Design the hook by which a tool balancer hangs from a closed overhead eye of 10 mm round bar: the eye goes on by hand, and the hook holds 440 N in line with its swivel. With the origin on the swivel's axis, 0.2 mm above the case's boss, x toward the opening and y up, an 8 mm shaft enters by 10 mm and is held by a 3 mm cross rivet at y = 5 mm. A sprung latch turns on a 3 mm rivet at (10.8, 12.5) mm; shut, its outer face stands at x = 15.6 mm up to y = 33.2 mm and needs a stop there, it folds inward by 44°, and its spring has two coils 2.8 mm apart, joined by a 0.8 mm wire that needs a rest at (7.1, 19.0) mm. It works in oil mist; 20,000 are made a year.

The bowl's top lies over the swivel's axis, so the load doesn't tip the hook. That puts the hook's back 15.5 mm to one side. At 10.5 mm round it sees 440 × 15.5/114 + 5 = 65 MPa, or about 85 MPa with the bend's curvature, well within 6061-T6.

Drop forging suits this shape: hook, socket and latch lug are all symmetrical about one plane, so the dies part flat.

- **Bowl:** about 20 mm across inside, so the 10 mm bar sits loosely.
- **Tip:** it tapers to 3.2 mm and leans 22° outward, which leaves about 12 mm past the open latch for the bar. Its inner side stops the latch.
- **Socket:** 15.5 mm across, with 3.65 mm of wall round the 8.2 mm bore. The cross rivet presses it with 440/(2 × 3.65 × 3) = 20 MPa.
- **Lug:** 2.6 mm thick, to fit between the spring's coils. Its sloping top edge carries the joining wire.

CAD program (FreeCAD, mm):

```python
"""Top hook."""

import FreeCAD as App
import Part
from FreeCAD import Vector
from math import cos, radians, sin, tan

SOCKET_D = 15.5
SOCKET_H = 13
SOCKET_R = 3
CROSS_Y = 5
HOOK_D, HOOK_TIP_D, BOWL_Y, BOWL_R, NECK_LEAN, NOSE_R, TIP_LEAN, TIP_L = 10.5, 3.2, 39.5, 15.5, 48, 13.5, 22, 19
SHAFT_D = 8
SHAFT_IN = 10
RIVET_HOLE = 3.2
SHAFT_HOLE = SHAFT_D + 0.2
TOP_PIVOT, TOP_LUG_R, TOP_LUG_T, TOP_LUG_RISE = (10.8, 12.5), 3.2, 2.6, 32


def polar(r, angle):
    return Vector(r * cos(radians(angle)), r * sin(radians(angle)), 0)


def corner_arc(before, corner, after, radius):
    """The start, middle and end of the arc that rounds a corner."""
    u = (before - corner).normalize()
    v = (after - corner).normalize()
    half = u.getAngle(v) / 2
    inward = (u + v).normalize()
    reach = radius / tan(half)
    return corner + u * reach, corner + inward * (radius / sin(half) - radius), corner + v * reach


def rounded(corners, z=0):
    """A closed wire from corners (x, y) or (x, y, radius), at height z."""
    points = [Vector(c[0], c[1], z) for c in corners]
    count = len(points)
    bends = []
    for i, c in enumerate(corners):
        if len(c) == 3:
            bends.append(corner_arc(points[i - 1], points[i], points[(i + 1) % count], c[2]))
        else:
            bends.append((points[i],))
    edges = []
    for i, bend in enumerate(bends):
        if len(bend) == 3:
            edges.append(Part.Arc(*bend).toShape())
        edges.append(Part.LineSegment(bend[-1], bends[(i + 1) % count][0]).toShape())
    return Part.Wire(edges)


def turned(corners):
    """A solid about Y from corners (r, y) or (r, y, radius)."""
    face = Part.Face(rounded(corners)).rotated(Vector(0, 0, 0), Vector(0, 1, 0), -90)
    return face.revolve(Vector(0, 0, 0), Vector(0, 1, 0), 360)


def drilled(d, depth):
    """A blind hole from the origin up Y, with the drill's point."""
    return turned([(0, 0), (d / 2, 0), (d / 2, depth), (0, depth + 0.3 * d)])


def station(path, distance):
    """The point and the direction at a distance along the edges of a path."""
    for edge in path:
        if distance <= edge.Length + 1e-6:
            break
        distance -= edge.Length
    u = edge.getParameterByLength(min(distance, edge.Length))
    return edge.valueAt(u), edge.tangentAt(u)


def hook_blank():
    """The top hook as it is forged."""
    bowl_centre = Vector(0, BOWL_Y, 0)
    nose_centre = Vector(0, BOWL_Y + BOWL_R - NOSE_R, 0)
    start = bowl_centre + polar(BOWL_R, 180 + NECK_LEAN)
    crest = bowl_centre + polar(BOWL_R, 90)
    nose_end = nose_centre + polar(NOSE_R, TIP_LEAN)
    foot = Vector(0, SOCKET_H - 3, 0)
    neck = corner_arc(foot, Vector(0, start.y + start.x / tan(radians(NECK_LEAN)), 0), start, 12)
    nose = Part.Arc(crest, nose_centre + polar(NOSE_R, (90 + TIP_LEAN) / 2), nose_end).toShape()
    path = [
        Part.LineSegment(foot, neck[0]).toShape(),
        Part.Arc(*neck).toShape(),
        Part.LineSegment(neck[2], start).toShape(),
        Part.Arc(start, bowl_centre + polar(BOWL_R, 135 + NECK_LEAN / 2), crest).toShape(),
        nose,
        Part.LineSegment(nose_end, nose_end + polar(TIP_L, TIP_LEAN - 90)).toShape(),
    ]
    length, count = sum(edge.Length for edge in path), 24
    taper = (nose.Length + TIP_L + 4) / length

    sections = []
    x_dir = Vector(0, 0, 1)
    for t in (k / count for k in range(count + 1)):
        point, z_dir = station(path, t * length)
        radius = min(HOOK_D, HOOK_TIP_D + (HOOK_D - HOOK_TIP_D) * (1 - t) / taper) / 2
        section = Part.Wire([Part.makeCircle(radius)])
        section.Placement = App.Placement(point, App.Rotation(x_dir, z_dir.cross(x_dir), z_dir, "ZXY"))
        sections.append(section)
    hook = Part.makeLoft(sections, True, False, False, 8)
    tip = min((f for f in hook.Faces if isinstance(f.Surface, Part.Plane)), key=lambda f: f.Area)
    hook = hook.makeFillet(1.2, tip.Edges)

    socket = turned([(0, -0.5), (SOCKET_D / 2, 0.5, 0.8), (SOCKET_D / 2, SOCKET_H, SOCKET_R), (0, SOCKET_H + 1)])

    # lug for the latch
    outlines = []
    for z in (-TOP_LUG_T / 2, 0, TOP_LUG_T / 2):
        r = TOP_LUG_R - abs(z) * tan(radians(5))
        apex = Vector(*TOP_PIVOT) + Vector(r / tan(radians(TOP_LUG_RISE / 2)), -r, 0)
        outlines.append(
            rounded([(0, apex.y), (apex.x, apex.y, r), (0, apex.y + apex.x * tan(radians(TOP_LUG_RISE)))], z)
        )
    lug = Part.makeLoft(outlines, True, True)

    return hook.fuse(socket).removeSplitter().fuse(lug).removeSplitter()


hook = hook_blank()
hook = hook.cut(drilled(SHAFT_HOLE, SHAFT_IN + 1.5).translated(Vector(0, -1, 0)))
for x, y in ((0, CROSS_Y), TOP_PIVOT):
    hook = hook.cut(Part.makeCylinder(RIVET_HOLE / 2, 2 * SOCKET_D, Vector(x, y, -SOCKET_D)))

result = hook
Part.show(result)
```
